A robot's whole arm hangs on the horn of one servo at the shoulder, with no support on the far side. This part sits between that horn and the arm's bracket. The horn is 20 mm across, with four holes for 2 mm screws on a 14 mm circle and a 7 mm well in the middle. A fixed aluminium plate, 1 mm thick, has its inner face level with the horn's face; its slot leaves 11 mm round the axis and is open at the top. Screw heads 4 mm wide stand 0.8 mm above the plate, the nearest 16.5 mm from the axis, and the bracket must turn clear over them. If the robot topples onto an outstretched hand, the arm tilts the joint with about 1.5 N m. The servo's nylon shaft is 5.3 mm thick, with a 2 mm bore, and bears about 110 MPa. Output: 6,000 a year, unlubricated.

Left to itself, the shaft would bear the tilt alone: 1,500 N mm on a section of 14.3 mm³ is 105 MPa, right at its limit. So the spacer has a flange that leans on the fixed plate when the arm is pushed.

A hub 20 mm across passes through the slot, and above it the flange widens to 28 mm. That overlaps the plate by 3 mm and stays 0.5 mm inside the nearest screw head. The flange runs 0.2 mm off the plate, so it costs no friction until the joint tilts. Upward pushes are held less well, because the slot is open at the top and the flange bears only on its sides there.

The whole part is 3 mm thick, which carries the bracket 1.2 mm over the screw heads.

It is moulded in acetal, which slides on aluminium without grease. Four 2.3 mm holes let the bracket's screws through to the horn.

CAD program (CadQuery, mm):

```python
"""Shoulder spacer."""

import math
import cadquery as cq

LEAD_IN = 0.3  # chamfer on the lower edges of hub and flange
CLEARANCE = 2.3
HORN_D = 20
HORN_CIRCLE = 14
HORN_HOLES = [(sx * HORN_CIRCLE / math.sqrt(8), sy * HORN_CIRCLE / math.sqrt(8)) for sx in (-1, 1) for sy in (-1, 1)]
HORN_WELL = 7
SPACER_T = 3  # from the horn's face to the bracket
THRUST_D, THRUST_PLAY = 28, 0.2  # the flange, which leans on the fixed plate when the arm is pushed
SHEET = 1
DRAFT = math.tan(math.radians(1))


def shaft_end(d, z0, z1):
    """Corners (r, z) of a drafted shaft from its lead-in at height z0 to its full diameter at z1."""
    r = d / 2 - LEAD_IN
    rise = (LEAD_IN - (z1 - z0) * DRAFT) / (1 - DRAFT)  # where the 45 degree lead-in meets the draft
    return [(r, z0), (r + rise, z0 + rise), (d / 2, z1)]


def make_shoulder_spacer():
    """Its hub passes the fixed plate, and its flange is the thrust face outside it."""
    face = SHEET + THRUST_PLAY
    profile = [
        (0, 0),
        *shaft_end(HORN_D, 0, face),
        *shaft_end(THRUST_D, face, SPACER_T),
        (0, SPACER_T),
    ]
    return (
        cq.Workplane("XZ")
        .polyline(profile)
        .close()
        .revolve(360, (0, 0), (0, 1))
        .faces("<Z")
        .workplane(origin=(0, 0, 0))
        .hole(HORN_WELL + 1)
        .pushPoints(HORN_HOLES)
        .hole(CLEARANCE)
    )


result = make_shoulder_spacer()
```
